A launcher's carriage runs inside a channel rail and is stopped at the end by a foam block. This part is the carriage's face against the foam.

- Datum: midway between two M6 threads, 32 mm apart one above the other, in the front edge of the carriage's backbone. That edge is 10 mm wide and reaches 30 mm below the datum.
- Foam face: 76 mm wide, from 78 mm below the datum to 26 mm above.
- Stop: 3.9 kg from 23 m/s within 215 mm, a mean force of 4.8 kN. Allow for twice that.
- Room on the way: splice walls 37.7 mm to each side, up to 11 mm above the datum; rail lips 34 mm above it; cross spacers 46 mm below it; near the foam also shaft collars, 33 mm below it and from 28 mm out on each side.
- Outdoors, in rain and mud. 20 a year.

The foam needs a broad, flat face, while the backbone offers only a 10 mm edge. So this is a plate, 68 × 60 mm, laser-cut from 6061-T6.

The width leaves 3.7 mm to the splice walls on each side. The height leaves 4 mm under the rail lips and 3 mm over the shaft collars.

Thickness follows from the overhang. Each side stands 29 mm out from the backbone. At 4.8 kN spread over 68 mm, that bends the plate with 30 N m across 60 mm. At 8 mm thick this gives 47 MPa, and 94 MPa at twice the force, well under the yield of about 240 MPa.

The corners have 8 mm radii so that they don't cut the foam. A sharp edge round the foam face would still cut it, since the foam reaches 48 mm below the plate and 4 mm past each side. So this edge is milled to a radius of 2 mm all round after the laser cutting. That leaves 64 × 56 mm flat, and takes 1 to 2% off the plate's strength in bending, which the stresses given here include. Two 6.6 mm holes take the M6 screws. They lie over the backbone, where the plate bends most, and leave 46.8 mm of its 60 mm there. With the backbone's push spread over its 10 mm, the bending at the middle is 2.4 kN × 14.5 mm = 35 N m. This gives 71 MPa, and 142 MPa at twice the force, still well under the yield. The screw heads may stand proud, since the foam gives way round them.

CAD program (CadQuery, mm):

```python
"""Striker. X runs across and Y up; the brief's datum is at X = 0, Y = -336, Z = 8, on the face against the backbone. The foam face is Z = 0."""

import cadquery as cq

CLEAR = {2.5: 2.9, 2.9: 3.4, 3: 3.4, 4: 4.5, 5: 5.5, 6: 6.6, 8: 9, 10: 11}
STRIKER, STRIKER_Z, STRIKER_BOLTS = (68, 60, 8), -336, (-320, -352)
STRIKER_EDGE = 2  # radius round the foam face, so that its edge doesn't cut the foam

result = (
    cq.Workplane("XY")
    .center(0, STRIKER_Z)
    .rect(*STRIKER[:2])
    .extrude(STRIKER[2])
    .edges("|Z")
    .fillet(8)
    .faces("<Z")
    .edges()
    .fillet(STRIKER_EDGE)
    .cut(
        cq.Workplane("XY")
        .pushPoints([(0, z) for z in STRIKER_BOLTS])
        .circle(CLEAR[6] / 2)
        .extrude(STRIKER[2])
    )
)
```
